- Purpose: the single white eyebrow of a talking figure, expressive enough to read from 2 m.
- Datum: the brow's turning axis where it leaves the face's front.
- Driven by a small servo behind the face: 21-tooth spline, 4.8 mm across, running from 4.3 to 1.3 mm behind the datum. An M2 × 4 screw goes in from the front. Rated torque 0.06 N·m.
- The spline is reached through a 10 mm hole in the face, 4 mm thick.
- At mid-travel the brow points up and left, 27° above level. It swings 30° either way.
- A 56 mm eyeball is centred 45 mm in front of the face, 14 mm right of the axis and 13 mm below. The brow must never touch it.
- Indoors; 10 a year.

Small spline teeth and a smooth white surface in one piece point to resin printing.

A blade 4 mm thick stands out from the face and ends in a rounded 5 mm bead, 24 mm out, so it shows beside the bulging eye. It reaches about 33 mm from the axis. At roughly 3.5 g it needs under 0.001 N·m, far below the servo's rating.

Near the axis, the blade's edge slants away as it rises. This keeps the brow about 2 mm off the eyeball at the lower end of the swing.

An 8 mm shank passes the face's hole with 1 mm all round, and the brow's foot floats 1 mm off the face. The spline pocket is 2.7 mm deep, with a 1.3 mm floor for the screw. The screw's head sits level with the face, reached by a 4.8 mm way for the driver. The eyeball, once fitted, stands across this way, so the brow is screwed on first.

The model, in CadQuery:

```python
"""Brow. Its origin lies on the face's front; the blade points along x."""

import math
import cadquery as cq


def sin(degrees):
    return math.sin(math.radians(degrees))


def cos(degrees):
    return math.cos(math.radians(degrees))


def polar(radius, degrees):
    return radius * cos(degrees), radius * sin(degrees)


M2_CLEAR = 2.3
FACE_T = 4
BROW_L, BROW_T, BROW_OUT, BROW_BEAD = 33, 4, 24, 5
BROW_HUB_D = 11
BROW_SHANK_D = 8
BROW_GAP = 1
MICRO = dict(spline=4.8, spline_h=3, teeth=21)
SPLINE_DEPTH, SPLINE_SHOULDER = 0.25, 0.3


def spline_outline(servo):
    """Corners of a servo's serrated output."""
    count = 2 * servo["teeth"]
    return [polar(servo["spline"] / 2 - SPLINE_DEPTH * (k % 2), 360 * k / count) for k in range(count)]


blade = (
    cq.Workplane("XZ")
    .polyline([(0, BROW_GAP), (BROW_L - 8, BROW_GAP), (BROW_L - BROW_BEAD / 2, BROW_OUT - BROW_BEAD / 2), (6, BROW_OUT - BROW_BEAD / 2), (0, 8)])
    .close()
    .extrude(BROW_T / 2, both=True)
)

bead_r = BROW_BEAD / 2
bead_start, bead_end = BROW_BEAD, BROW_L - BROW_BEAD / 2 + 0.5
bead = (
    cq.Workplane("XY", origin=(0, 0, BROW_OUT - bead_r))
    .moveTo(bead_start - bead_r, 0)
    .threePointArc((bead_start - bead_r * cos(45), bead_r * sin(45)), (bead_start, bead_r))
    .lineTo(bead_end, bead_r)
    .threePointArc((bead_end + bead_r * cos(45), bead_r * sin(45)), (bead_end + bead_r, 0))
    .close()
    .revolve(360, (0, 0), (1, 0))
)

hub = (
    cq.Workplane("XZ")
    .polyline([
        (0, -FACE_T),
        (BROW_SHANK_D / 2, -FACE_T),
        (BROW_SHANK_D / 2, BROW_GAP),
        (BROW_HUB_D / 2, BROW_GAP),
        (BROW_SHANK_D / 2, BROW_GAP + 8),
        (0, BROW_GAP + 8),
    ])
    .close()
    .revolve(360, (0, 0), (0, 1))
)

spline = (
    cq.Workplane("XY", origin=(0, 0, -FACE_T))
    .polyline(spline_outline(MICRO))
    .close()
    .extrude(MICRO["spline_h"] - SPLINE_SHOULDER)
)
screw_head = cq.Workplane("XY").circle(2.4).extrude(BROW_OUT)  # the screw seats level with the face
screw_hole = cq.Workplane("XY", origin=(0, 0, -FACE_T)).circle(M2_CLEAR / 2).extrude(FACE_T + BROW_OUT)

result = blade.union(bead).union(hub).cut(spline).cut(screw_head).cut(screw_hole)
```
